Background: a brushless motor for a three-inch propeller, with its magnets turning outside a stack of identical sheets. This is the sheet. Four motors an aircraft, 5,000 aircraft a year; the stack is 3.0 to 3.3 mm high.

- The stack is seated on a fixed tube 5.0 mm across, with a flat 2.3 mm from the axis that must line it up.
- Twelve magnets of alternating poles turn round it, their inner faces at 5.68 mm radius.
- It carries nine coils in three phases, each of eight turns of 0.25 mm wire, wound in place through the gaps between the poles. An insulating coat 0.1 mm thick lines the steel first.
- Peak torque is 8.2 mN m at 30,000 rpm, so the field alternates at 3,000 Hz.
- Low iron loss matters, since only passing air cools the motor.

At 3,000 Hz solid steel would heat up from eddy currents, so the sheet is 0.35 mm M270-35A electrical steel; nine make a stack of 3.15 mm. That is 180,000 sheets a year, enough for a progressive die.

The rim is 11 mm across and leaves an air gap of 0.18 mm to the magnets. Nine teeth, 0.9 mm wide, carry the coils and widen into pole faces at the rim. The ring behind them is 0.5 mm wide at its narrowest, just over half a tooth, since a tooth's flux divides both ways there.

The slot mouths are 0.8 mm wide: after coating on both sides 0.6 mm remains, and the 0.25 mm wire passes. Slot corners have 0.2 mm radii. The bore repeats the tube's flat, with 0.02 mm all round, so each sheet can take only one angle.

The part in CadQuery (millimetres):

```python
"""Lamination."""

import math
import cadquery as cq

TUBE_D = 5
TUBE_FLAT = 2.3
STATOR_D = 11
SHEET_T = 0.35
TEETH = 9
GLUE_GAP = 0.02
TOOTH_W, TOOTH_ROOT, TOOTH_END, SLOT_MOUTH, SLOT_R = 0.9, 3.05, 4.9, 0.8, 0.2


def both_sides(corners):
    """Half an outline, followed by its mirror image."""
    return [*corners, *((x, -y) for x, y in reversed(corners))]


def winding_slot():
    """A winding slot along +x, which runs out past the rim."""
    half = math.radians(180 / TEETH)
    flank = [
        (
            r * math.cos(half) + TOOTH_W / 2 * math.sin(half),
            r * math.sin(half) - TOOTH_W / 2 * math.cos(half),
        )
        for r in (TOOTH_ROOT, TOOTH_END)
    ]
    side = [
        *flank,
        (TOOTH_END + SLOT_R, SLOT_MOUTH / 2),
        (STATOR_D / 2 + SHEET_T, SLOT_MOUTH / 2),
    ]
    return (
        cq.Workplane("XY")
        .polyline(both_sides(side))
        .close()
        .extrude(SHEET_T)
        .edges("|Z")
        .fillet(SLOT_R)
    )


def stator_bore():
    radius = TUBE_D / 2 + GLUE_GAP
    flat = TUBE_FLAT + GLUE_GAP
    y = math.sqrt(radius**2 - flat**2)
    return (
        cq.Workplane("XY")
        .moveTo(flat, -y)
        .threePointArc((-radius, 0), (flat, y))
        .close()
        .extrude(SHEET_T)
    )


sheet = cq.Workplane("XY").circle(STATOR_D / 2).extrude(SHEET_T).cut(stator_bore())

slot = winding_slot()
for k in range(TEETH):
    sheet = sheet.cut(slot.rotate((0, 0, 0), (0, 0, 1), (2 * k + 1) * 180 / TEETH))

result = sheet
```
